One handle of our bolt cutter needs a head that links its tube to the jaw. Datum is the centre bolt joining the two handles; x runs outward from the tool's mid-line, y toward the jaws.

The other handle's tongue, 8 mm thick with a 9.2 mm eye radius, turns on the centre bolt. The jaw's tail, 8 mm thick with an 8.5 mm radius, turns on a second bolt at (26, 6). Both bolts have 7.9 mm shoulders 16 mm long, and the head must fill that length on both sides of the joint.

The handle is drawn tube, 19.05 × 1.8 mm. Its mouth is at (25.4, -52), and it runs back, splayed outward by 4.6°. It must never turn or pull off. The two handles stop against each other on the mid-line at y = -43.

Loads: up to 6.5 kN at each bolt in the rated cut, and 500 N on the grip, 237 mm from the tube's mouth. 60,000 a year, used in all weathers.

Both neighbours are 8 mm thick, so one straight slot, 8.3 mm wide, forks both eyes in a single pass. It runs 10 mm past the line of the bolts and clears the 9.2 mm eye. Bosses bring the eyes to 16 mm thick, leaving two cheeks of 3.85 mm.

The head is C45, drop forged, slotted, reamed, toughened to 35 HRC and painted. Most of it is 14 mm thick, with a panel sunk to a 7 mm web to save weight.

The tube goes over a stub 47 mm long, turned to 15.1 mm to fit the 15.45 mm bore. Two forged flats, 11.5 mm apart at the root, widen to 14.3 mm, so a tube crimped onto them can neither turn nor slide off. At the root the hand's moment is 500 × 237 = 119 N·m, or about 370 MPa before the fillet's peak; a 2 mm radius keeps that peak down.

A lug with a milled flat on the mid-line is the stop. It takes 500 × 289 / 43 = 3.4 kN.

CAD program (CadQuery, mm):

```python
"""Plain head. The centre bolt is the origin, but the head is drawn to the left of the mid-line, so outward is -x here."""

from math import acos, atan2, cos, degrees, hypot, radians, sin, tan
import cadquery as cq

TAIL_X, TAIL_Y = 26, 6  # tail bolts
HINGE_D = 8
FORK_GAP = 8.3
FORK_T = 16
EYE_R = 9.2
DRAFT, EDGE_R, WEB_R = 7, 1.5, 1  # all forgings; their outlines run anticlockwise round circles (x, y, r), and a negative r is a hollow
HEAD_T, WEB_T, BOSS_R, BOSS_SLOPE, LUG_Y, LUG_R = 14, 7, 8.3, 15, -43, 3.6
SLOT_DEEP = 10
PLAIN_OUTLINE = [(0, 0, EYE_R), (-10.8, 13, -7), (-TAIL_X, TAIL_Y, EYE_R), (-184, -19, -150), (-33, -55.5, 3), (-18.7, -56.5, 3),
                 (-10.3, -51.7, -5), (0, LUG_Y, LUG_R), (-7.5, -33.5, -5), (-4, -14.5, -5)]
PANEL, PANEL_SLOPE = [(8, -18.5, 2.5), (-25, -17.3, 2.5), (-26.5, -43.5, 2.5), (8, -47, 2.5)], 20
MOUTH_X, MOUTH_Y, SPLAY = 25.4, -52, 4.6
STUB_D, STUB_L, LEAD_D, LEAD_L = 15.1, 47, 13, 3  # turned: its round sides carry the hand's moment
STUB_FLATS, FLAT_SLOPE = 11.5, 1.8  # forged, and fuller toward the end, so that the crimp locks
STUB_STOCK, NOSE_D, NOSE_H = 1, 12, 1
SEAM = 0.4
ROOT_R = 2
COLLAR = [(-12, 44, 23, -9.5), (-5, 28, 16, -3.2), (-SEAM, 20.4, 14.6, 0), (1, STUB_D + 2 * STUB_STOCK, STUB_FLATS, 0)]  # ovals: distance, width, height, offset across
HANDLE = cq.Location((MOUTH_X, MOUTH_Y, 0), (0, 0, 1), SPLAY)
OVER = cq.Location((0, 0, 0), (0, 1, 0), 180)
PLAIN_EYES = [(0, 0), (-TAIL_X, TAIL_Y)]
TOGGLE_L, TOGGLE_ANGLE = hypot(TAIL_X, TAIL_Y), degrees(atan2(TAIL_Y, TAIL_X))


def outline(circles, z=0):
    """A closed wire of these circles and the tangents between them."""
    sides = []
    for (ax, ay, ra), (bx, by, rb) in zip(circles, circles[1:] + circles[:1]):
        out = atan2(by - ay, bx - ax) - acos((ra - rb) / hypot(bx - ax, by - ay))
        sides.append(((ax + ra * cos(out), ay + ra * sin(out)), (bx + rb * cos(out), by + rb * sin(out))))
    shape = cq.Workplane("XY", origin=(0, 0, z)).moveTo(*sides[0][0])
    for (_, end), (after, _) in zip(sides, sides[1:] + sides[:1]):
        shape = shape.lineTo(*end).tangentArcPoint(after, relative=False)
    return shape.close()


def forged_half(circles, thickness):
    return outline(circles).extrude(thickness / 2, taper=DRAFT).faces(">Z").edges().fillet(EDGE_R)


def sunk(circles, slope):
    """What the die sinks into a head, down to its web."""
    return (
        outline(circles, WEB_T / 2)
        .extrude((HEAD_T - WEB_T) / 2 + 0.2, taper=-slope)
        .faces("<Z").edges().fillet(EDGE_R)
    )


def collar():
    """The head's blend into the tube."""
    ovals = [
        cq.Workplane("XZ", origin=(x, -along, 0)).slot2D(width, height).val()
        for along, width, height, x in COLLAR
    ]
    return cq.Workplane(obj=cq.Solid.makeLoft(ovals, True))


def flatted(profile):
    """A round bar through these (distance from the mouth, diameter), with the stub's two flats."""
    (start, _), (end, _) = profile[0], profile[-1]
    bar = (
        cq.Workplane("XY")
        .polyline([(0, -start), (0, -end)] + [(d / 2, -along) for along, d in reversed(profile) if d])
        .close()
        .revolve(360, (0, 0, 0), (0, 1, 0))
    )
    near, far = 5 - start, -end - 5
    near_z, far_z = (STUB_FLATS / 2 - y * tan(radians(FLAT_SLOPE)) for y in (near, far))
    flats = (
        cq.Workplane("YZ")
        .polyline([(near, -near_z), (near, near_z), (far, far_z), (far, -far_z)])
        .close()
        .extrude(2 * STUB_D, both=True)
    )
    return bar.intersect(flats)


def with_stub(body, mouth):
    """A forged head whose end runs into the oval of the tube, and on as the stub."""
    rough = STUB_D + 2 * STUB_STOCK
    cut = (
        cq.Workplane("XZ")
        .workplane(offset=COLLAR[0][0])
        .rect(COLLAR[-2][1] + 5, 2 * HEAD_T)
        .extrude(-2 * COLLAR[0][0])
        .cut(collar())
    )
    stub = flatted([(-SEAM - 1, rough), (STUB_L - LEAD_L, rough), (STUB_L, NOSE_D), (STUB_L + NOSE_H, 0)])
    return body.cut(cq.Workplane(obj=cut.val().moved(mouth))).union(cq.Workplane(obj=stub.val().moved(mouth)))


def stub_turning():
    """What the lathe takes off a stub."""
    return (
        cq.Workplane("XY")
        .moveTo(STUB_D, SEAM)
        .lineTo(STUB_D / 2 + ROOT_R, SEAM)
        .tangentArcPoint((STUB_D / 2, SEAM - ROOT_R), relative=False)
        .lineTo(STUB_D / 2, LEAD_L - STUB_L)
        .lineTo(LEAD_D / 2, -STUB_L)
        .lineTo(STUB_D, -STUB_L)
        .close()
        .revolve(360, (0, 0, 0), (0, 1, 0))
    )


def plain_head_forging():
    half = forged_half(PLAIN_OUTLINE, HEAD_T)
    panel = sunk(PANEL, PANEL_SLOPE)
    skins = [half.shells().val(), panel.shells().val()]

    def on_rim(edge):
        """Whether an edge lies where the panel breaks through the head's skin."""
        middle = cq.Vertex.makeVertex(*edge.positionAt(0.5).toTuple())
        return all(middle.distance(skin) < 1e-3 for skin in skins)

    bosses = (
        cq.Workplane("XY", origin=(0, 0, HEAD_T / 2 - EDGE_R))
        .pushPoints(PLAIN_EYES)
        .circle(BOSS_R)
        .extrude((FORK_T - HEAD_T) / 2 + EDGE_R, taper=BOSS_SLOPE)
    )
    head = half.cut(panel).edges().filter(on_rim).fillet(WEB_R).union(bosses).mirror("XY", union=True)
    return with_stub(head, OVER * HANDLE)


slot = (
    cq.Workplane("XY")
    .box(2 * TOGGLE_L, 2 * SLOT_DEEP, FORK_GAP)
    .translate((-TOGGLE_L / 2, 0, 0))
    .rotate((0, 0, 0), (0, 0, 1), -TOGGLE_ANGLE)
)
lug_face = cq.Workplane("XY").box(2 * LUG_R, 4 * LUG_R, HEAD_T).translate((LUG_R, LUG_Y, 0))
holes = cq.Workplane("XY").pushPoints(PLAIN_EYES).circle(HINGE_D / 2).extrude(FORK_T, both=True)

result = (
    plain_head_forging()
    .cut(cq.Workplane(obj=stub_turning().val().moved(OVER * HANDLE)))
    .cut(slot)
    .cut(lug_face)
    .cut(holes)
)
```
